Design the outer edge member of a welded lifting frame that hangs under a crane and carries gripping heads.

Datum: the member's middle; x along it.
- Cross members 80 high butt against one side at x ±620 and ±1,740, flush above and below. The outer ones are 120 wide, and the corners must close flush.
- Three heads at x -1,360, 0 and 1,360. Each hangs 140 to the side of the centre line from a 20 mm plate on top, held by four M8 screws at ±32 along and ±25 across.
- Each head pulls up to 3.4 kN down.
- A 16 kg control box sits on top of one of the two members, on M8 screws at x 610 and 1,230.
- The frame's own weight counts against the payload.
- Indoors; 40 a year.

Each head bends the member and, at 140 off centre, twists it by 3.4 x 0.14 = 0.48 kN m. A closed hollow section resists both at low weight, so I use S355 tube of 120 x 80 x 8, sawn to length. The height matches the cross members.

The length is 2 x 1,740 + 120 = 3,600, so the ends finish flush with the outer cross members.

As a hard case I let only the inner cross members support it. The end head then acts 740 out and gives 2.5 kN m. The section modulus, with the rounded corners, is 68 cm³, so the stress is 37 MPa.

The 8 mm wall also gives the M8 screws one diameter of thread, so no nuts are needed inside. The threads are cut after the frame is welded, so distortion does not move them. Both members get the box's holes, which keeps them one part.

The part in build123d (millimetres):

```python
"""Long bar."""

from functools import cache
from build123d import *

SIDES = (-1, 1)


def grid(xs, ys, at=(0, 0)):
    return [(at[0] + x, at[1] + y) for x in xs for y in ys]


def both(*sizes):
    return sorted(side * size for size in sizes for side in SIDES)


def row(pitch, count):
    return [(i - (count - 1) / 2) * pitch for i in range(count)]


BAR_W, BAR_H, BAR_WALL, BAR_R = 120, 80, 8, 12
GRID_X = both(620, 1740)
LONG_BAR_L = 2 * GRID_X[3] + BAR_W
HEAD_ROW, HEAD_OUT = row(1360, 3), 140  # a head hangs 140 from its bar's middle
HOLDER_SCREWS = grid(both(32), [115, 165])
CONTROLLER_X = 920
CONTROLLER_SCREWS = both(310)


def drill(points, d, z, depth=None):
    """Holes down from height z, in the piece being built."""
    with Locations(*[(x, y, z) for x, y in points]):
        Hole(d / 2, depth)


def box_section(w, h, wall, radius, plane):
    """Rectangular hollow section, EN 10210."""
    with BuildSketch(plane) as sketch:
        RectangleRounded(w, h, radius)
        RectangleRounded(w - 2 * wall, h - 2 * wall, radius - wall, mode=Mode.SUBTRACT)
    return sketch.sketch


LONG_BAR_M8 = grid(CONTROLLER_SCREWS, [0], (CONTROLLER_X, 0))


def holder_holes(heads):
    return [(head + x, y - HEAD_OUT) for head in heads for x, y in HOLDER_SCREWS]


def gripper_bar(length, screws=()):
    with BuildPart() as bar:
        extrude(box_section(BAR_W, BAR_H, BAR_WALL, BAR_R, Plane.YZ), length / 2, both=True)
        if screws:
            drill(screws, 8, BAR_H / 2, BAR_WALL)
    return bar.part


@cache
def make_long_bar():
    return gripper_bar(LONG_BAR_L, holder_holes(HEAD_ROW) + LONG_BAR_M8)


result = make_long_bar()
```
